A humanoid lifts each shoulder with a strut, and we need the lever that moves the strut's lower end, 40 a year. It sits on a small drive's output face, the datum, which has a 14 mm pilot, 2 mm high, and six M3 threads on a 26 mm circle. The strut's ball centre is 40.6 mm from the axis and 15 mm out from the face. The ball has a 4 mm bore, and its seat is 7 mm from its centre. The lever swings from -38° to 87°. The drive gives 24 N m at peak, which is 590 N at the ball.

At 590 N the lever itself is lightly loaded: even through two of its screw holes, 34 mm from the ball, bending is 590 × 34 over about 690 mm³, or 29 MPa. So I keep a flat 6 mm plate of 7075, tapering from an 18 mm radius at the hub to 6 mm at the ball.

The ball's seat has to be 8 mm from the face, so a 9 mm boss stands 2 mm above the plate. It also lengthens the M4 thread to 8 mm, two diameters.

The hub has a 14.04 mm bore on the pilot and six M3 screws, sunk 3 mm. All of it is open from two sides, so the piece is milled in two settings.

The model, in CadQuery:

```python
"""Shrug crank."""

import math
import cadquery as cq

SLIP = 0.04
LEAD = 0.3  # lead-in chamfer
CLEAR = 3.4
COUNTERBORE = 6.2

# The size S joint unit
LENGTH = 48
HUB = 14  # pilot on the output face
OUT_PCD = 26

SHRUG_Z, SHRUG_PAD = 84, 29
SHRUG_BALL = (92, -32, 59)
BALL_HALF = 7
SHRUG_T = SHRUG_BALL[0] - BALL_HALF - SHRUG_PAD - LENGTH
SHRUG_R = math.hypot(SHRUG_BALL[1], SHRUG_BALL[2] - SHRUG_Z)

THICK = 6
HUB_R, TIP_R = 18, 6

# where the straight sides touch the two round ends
c = (HUB_R - TIP_R) / SHRUG_R
s = math.sqrt(1 - c**2)

crank = (
    cq.Workplane("XY")
    .moveTo(HUB_R * c, HUB_R * s)
    .threePointArc((-HUB_R, 0), (HUB_R * c, -HUB_R * s))
    .lineTo(SHRUG_R + TIP_R * c, -TIP_R * s)
    .threePointArc((SHRUG_R + TIP_R, 0), (SHRUG_R + TIP_R * c, TIP_R * s))
    .close()
    .extrude(THICK)
    .faces(">Z")
    .chamfer(0.5)
)

# Pilot bore with a lead-in, and screw holes for the output
crank = (
    crank.faces(">Z")
    .workplane(origin=(0, 0, 0))
    .hole(HUB + SLIP)
    .faces("<Z")
    .edges(cq.selectors.NearestToPointSelector((0, 0, 0)))
    .chamfer(LEAD)
    .faces(">Z")
    .workplane(origin=(0, 0, 0))
    .polarArray(OUT_PCD / 2, 0, 360, 6)
    .cboreHole(CLEAR, COUNTERBORE, THICK - 3)
)

# Boss and tapped hole for the screw through a strut's ball
boss = cq.Workplane("XY", origin=(SHRUG_R, 0, 5)).circle(9 / 2).extrude(SHRUG_T - 5)
crank = crank.union(boss).faces(">Z").workplane(origin=(SHRUG_R, 0, 0)).hole(4)

result = crank
```
